- Job: hold the two side plates of a belt axis's pulley head 45 mm apart along their top edge, and roof the pulley.
- Datum: the top edge at the head's inner end. The plates are 118 mm long.
- One M8 screw comes through each plate, 66.5 mm from the datum and 9 mm down, and reaches 12 mm past the plate's inner face.
- The pulley's axis is 66.5 mm along and 52 mm down. Its flanges are 61 mm across.
- At the outer end, flush with the top, stands an upright piece of section 45 × 18.5 mm, cut at 45°.
- A press-in cap closes the inner end.
- Users want to fix accessories on top with nuts for 8 mm T-slots.
- Loads are small: screw clamping and handling. 800 a year.

A slot on top and a constant width between plates suggest a profile. The spacer is sawn from a 45 × 18.5 mm extrusion in 6063-T6 and anodised, so the plates' spacing comes from the extrusion without milling.

At 18.5 mm thick its underside lies 33.5 mm above the pulley's axis, 3 mm clear of the flanges. The 8 mm T-slot faces up. Two 5 mm core holes, 14.5 mm to each side of the middle, take the cap's pegs.

The outer end is mitred at 45° to meet the upright piece, so the corner closes without an open profile end. The top face stays 118 mm long and the underside is 99.5 mm. The only other work is an M8 thread from each side, 18.5 mm deep, which leaves room beyond the screw's tip.

The model, in FreeCAD:

```python
"""Top spacer.

z = 0 is the top face, and x = 0 its mitred outer end. The brief's datum, the inner end, lies at x = -118.
"""

import FreeCAD as App
import Part
from FreeCAD import Vector

GRID = 45
THIN = 18.5  # the flat profiles of the series
SLOT_W, SLOT_LIP, SLOT_DEPTH = 8, 4.5, 12.5
CHAMBER_W, CHAMBER_DEPTH = 14, 9.5
CORE_D = 5  # core holes: tap size of M6, and seats of the caps' pegs
DIE_R = 0.5  # least corner radius of a profile
SPAN = 1182  # clear between the heads
HEAD_W = 118
AXLE_X = 657.5
HEAD_IN = SPAN / 2 - AXLE_X
HEAD_OUT = HEAD_IN + HEAD_W
SCREW_EDGE = 9
SPACER_R, SPACER_CORE_Y, SPACER_TAP = 1.5, 14.5, 18.5
X = Vector(1, 0, 0)
Y = Vector(0, 1, 0)


def mirrored(half):
    """The whole of an outline that is symmetric about its second axis."""
    return half + [(-u, v) for u, v in reversed(half)]


def bar(points, length, radius):
    """A closed outline in y and z, with all its corners rounded, extruded from x = 0 to x = -length."""
    corners = [Vector(0, u, v) for u, v in points]
    face = Part.Face(Part.makePolygon(corners + corners[:1]))
    solid = face.extrude(X * -length)
    long_edges = [e for e in solid.Edges if e.BoundBox.XLength > length / 2]
    return solid.makeFillet(radius, long_edges)


def t_slot(length):
    """Slot 8 of the flat profiles, cut down from z = 0."""
    lip, wide = SLOT_W / 2, CHAMBER_W / 2
    return bar(mirrored([(lip, 2), (lip, -SLOT_LIP), (wide, -SLOT_LIP), (wide, -CHAMBER_DEPTH), (lip, -SLOT_DEPTH)]), length, DIE_R)


def spacer_profile(length):
    """Profile 45 x 18.5; its slotted face is z = 0."""
    body = bar(mirrored([(GRID / 2, 0), (GRID / 2, -THIN)]), length, SPACER_R)
    cores = [
        Part.makeCylinder(CORE_D / 2, length, Vector(-length, y, -THIN / 2), X)
        for y in (-SPACER_CORE_Y, SPACER_CORE_Y)
    ]
    return body.cut(cores).cut(t_slot(length))


length = HEAD_W
screw = HEAD_OUT

spacer = spacer_profile(length)

# mitre at 45 degrees, down and inwards from the top edge
mitre = Part.Face(Part.makePolygon([
    Vector(1, -GRID, 1),
    Vector(-THIN - 1, -GRID, -THIN - 1),
    Vector(1, -GRID, -THIN - 1),
    Vector(1, -GRID, 1),
])).extrude(Y * (2 * GRID))
spacer = spacer.cut(mitre)

for k in (1, -1):
    hole = Part.makeCylinder(8 / 2, SPACER_TAP, Vector(-screw, k * GRID / 2, -SCREW_EDGE), Y * -k)
    spacer = spacer.cut(hole)

result = spacer
Part.show(result)
```
